A polarizing microscope's round stage turns in a fixed ring. The ring can be shifted by 0.7 mm any way to bring the stage onto the optical axis, but must not turn with the stage.

Heights run from the stage's top face; angles from the vernier's side.
- Ball bearing 61810 (50 x 65 x 7 mm), between z = -15 and -8.
- Stage: skirt 128 mm across down to z = -7.5; above it a rim 136 mm across, with its underside at z = -2.5.
- Bracket below: flat face at z = -11 with a 108 mm bore.
- In the bracket at z = -17: centring screws at 215 and 325 degrees, a 5 to 18 N spring plunger at 90, and at 180 a pin 2.97 mm thick whose tip stands 48.4 mm from the axis.
- An M3 screw at 0 degrees, z = -5.3, locks the stage.
- A vernier sits on a 142 mm diameter, held by two M2 screws at z = -8.5, 12 mm apart.
- Stage load 5 N. 2,000 a year.

Bearing seat, bracket face and stage clearance must share one axis, so the ring is turned, from 6061 aluminium, and anodised black with its seats masked.

The bearing presses into a 64.98 mm seat against a shoulder. Above it the bore is 128.4 mm, 0.2 mm clear of the skirt all round, and the top ends at z = -2.7, 0.2 mm under the rim.

A flange 142 mm across lies on the bracket. Below it a spigot hangs in the 108 mm bore. At 104 mm it has 2 mm all round, more than the 0.7 mm shift. The spigot is a 20 degree cone, widest at the bottom, so the screws and plunger at z = -17 also press the ring down onto the bracket.

A radial slot 3.03 mm wide, measured after anodising, takes the pin. It lets the ring slide, and swing by under a degree about the pin for a sideways shift, but not turn with the stage. Behind its 0.4 mm bevel, 2.25 mm of the pin stands in the slot. A slot 3 mm wide would leave 0.03 mm of play, which allows 0.76 degree, or 0.67 mm sideways, where 0.7 mm needs 0.80 degree, and anodising would take more of that play. At 3.03 mm the play is 0.06 mm, which allows 1.5 degrees. The slot's roof is 0.5 mm above the pin, so the pin never lifts the ring. The M3 thread for the lock goes right through the wall; the two M2 threads are blind.

The part in CadQuery (millimetres):

```python
"""Stage ring."""

from math import radians, tan
import cadquery as cq

CONE_H = 5.5
CONE = 20
STAGE_SKIRT_D = 128
STAGE_LOCK_Z = -5.3
STAGE_RING_D, STAGE_RING_Z, STAGE_SPIGOT_D, STAGE_CONE_Z, STAGE_SCREW_Z = 142, (-11, -2.7), 104, -19.5, -17
BEARING_OD = 65
BEARING_W = 7
BEARING_Z = -15
STAGE_KEY_D = 3.03  # width of the pin's slot, after anodising
STAGE_KEY_R = 48.42
VERNIER_SCREW_Y = 6
VERNIER_SCREW_Z = -8.5
PITCH = {2: 0.4, 2.5: 0.45, 3: 0.5, 4: 0.7, 5: 0.8}


def section(*points):
    """Half section of a round piece, from (diameter, z) corners."""
    return [(d / 2, z) for d, z in points]


def tapped(y, z, m, length):
    """Cutter for a tapped hole that runs from the rim of the ring toward -x."""
    d, depth = m - PITCH[m], length + 2 * PITCH[m]
    corners = section((0, 1), (m, 1), (m, -length), (d, -length), (d, -depth), (0, -depth - 0.3 * d))
    return (
        cq.Workplane("ZX", origin=(STAGE_RING_D / 2, y, z))
        .polyline(corners).close()
        .revolve(360, (0, 0, 0), (0, 1, 0))
    )


STAGE_KEY_ROOF = STAGE_SCREW_Z + 2
STAGE_KEY_L = 2 * (STAGE_SPIGOT_D / 2 + 1 - STAGE_KEY_R) + STAGE_KEY_D

(under, top), floor, bore = STAGE_RING_Z, BEARING_Z + BEARING_W - 0.2, STAGE_SKIRT_D + 0.4
neck_d = STAGE_SPIGOT_D - 2 * CONE_H * tan(radians(CONE))

ring = (
    cq.Workplane("XZ")
    .polyline(section(
        (92, STAGE_CONE_Z - 1), (STAGE_SPIGOT_D, STAGE_CONE_Z - 1),
        (STAGE_SPIGOT_D, STAGE_CONE_Z), (neck_d, STAGE_CONE_Z + CONE_H), (neck_d, under),
        (STAGE_RING_D - 3, under), (STAGE_RING_D, under + 1.5),
        (STAGE_RING_D, top - 0.8), (STAGE_RING_D - 4, top), (bore, top), (bore, floor),
        (BEARING_OD - 0.02, floor), (BEARING_OD - 0.02, BEARING_Z),
        (BEARING_OD - 4, BEARING_Z), (BEARING_OD - 4, BEARING_Z - 2), (92, BEARING_Z - 2),
    ))
    .close()
    .revolve(360, (0, 0, 0), (0, 1, 0))
)

# slot for the pin in the bracket
key_slot = (
    cq.Workplane("XY", origin=(-STAGE_SPIGOT_D / 2, 0, STAGE_KEY_ROOF))
    .slot2D(STAGE_KEY_L, STAGE_KEY_D)
    .extrude(-10)
)
ring = ring.cut(key_slot)

ring = ring.cut(tapped(0, STAGE_LOCK_Z, 3, 7.5))
for y in (-VERNIER_SCREW_Y, VERNIER_SCREW_Y):
    ring = ring.cut(tapped(y, VERNIER_SCREW_Z, 2, 4.5))

result = ring
```
